The tail boom of a 37 kg helicopter, a tube of 35 mm outside diameter and 1 mm wall, is held between two side plates at two stations 57 mm apart. Please design the lower half of the clamp used at both stations; that makes 80 a year.

Work from the boom's axis. The plates' inner faces are 45 mm to each side. Each has two 4.5 mm holes per station, 8 and 21 mm below the axis. An upper clamp half, 12 mm wide along the boom, comes down with two M4 screws, 24 mm to each side; they reach 9 mm below the axis. The plates end 10 mm behind the rear station's holes and 32 mm below the axis.

At full tail thrust, 80 N acts sideways 815 mm behind the rear station. The boom must slide for belt adjustment while the screws are loose, and hold fast when they are tight.

The side thrust sets the load: 80 × 815 / 57 = 1.14 kN at the front station, and 1.22 kN at the rear. The saddle therefore fills the whole 90 mm between the plates, and presses its end face straight against one of them.

It is milled from 6061 aluminium, 12 mm thick to match the upper half. It reaches 27 mm below the axis, which leaves 9.5 mm of metal under the tube. Each end has two M4 threads, 9 mm deep, at the plates' holes.

The top face stops 0.5 mm short of the boom's middle, so the clamp closes on the tube before the halves can meet. The two M4 threads for the upper half are 11 mm deep, so their screws do not bottom. Between each and the bore there are still 4.5 mm of wall at the top.

CAD program (FreeCAD, mm):

```python
"""Boom saddle. The boom runs along z; +y is up."""

import FreeCAD as App
import Part
from FreeCAD import Vector

SIDES = (1, -1)  # left, right
X, Y = Vector(1, 0, 0), Vector(0, 1, 0)
FRAME_Y = 45
SADDLE_T = 12
BOOM_D = 35
BOOM_SADDLE_SCREWS = (-8, -21)
BOOM_BOLTS = 24


def drill(part, d, *mouths, way, depth):
    return part.cut([Part.makeCylinder(d / 2, depth, Vector(*mouth), way) for mouth in mouths])


PITCH = {2: 0.4, 3: 0.5, 4: 0.7, 5: 0.8, 6: 1, 8: 1.25, 10: 1.5, 24: 3}


def tap(part, d, *mouths, way, depth=10):
    """A blind thread, with its core hole three pitches deeper."""
    part = drill(part, d, *mouths, way=way, depth=depth)
    return drill(part, round(d - PITCH[d] + 0.01, 1), *mouths, way=way, depth=depth + 3 * PITCH[d])


CLAMP_GAP = 0.5

saddle = Part.makeBox(2 * FRAME_Y, 27 - CLAMP_GAP, SADDLE_T, Vector(-FRAME_Y, -27, 0))
saddle = saddle.makeFillet(1, [e for e in saddle.Edges if e.BoundBox.ZLength > SADDLE_T / 2])
saddle = saddle.cut(Part.makeCylinder(BOOM_D / 2, SADDLE_T))
for side in SIDES:
    saddle = tap(saddle, 4, *[(side * FRAME_Y, y, SADDLE_T / 2) for y in BOOM_SADDLE_SCREWS], way=X * -side, depth=9)
    saddle = tap(saddle, 4, (side * BOOM_BOLTS, -CLAMP_GAP, SADDLE_T / 2), way=Y * -1, depth=11)

result = saddle
Part.show(result)
```
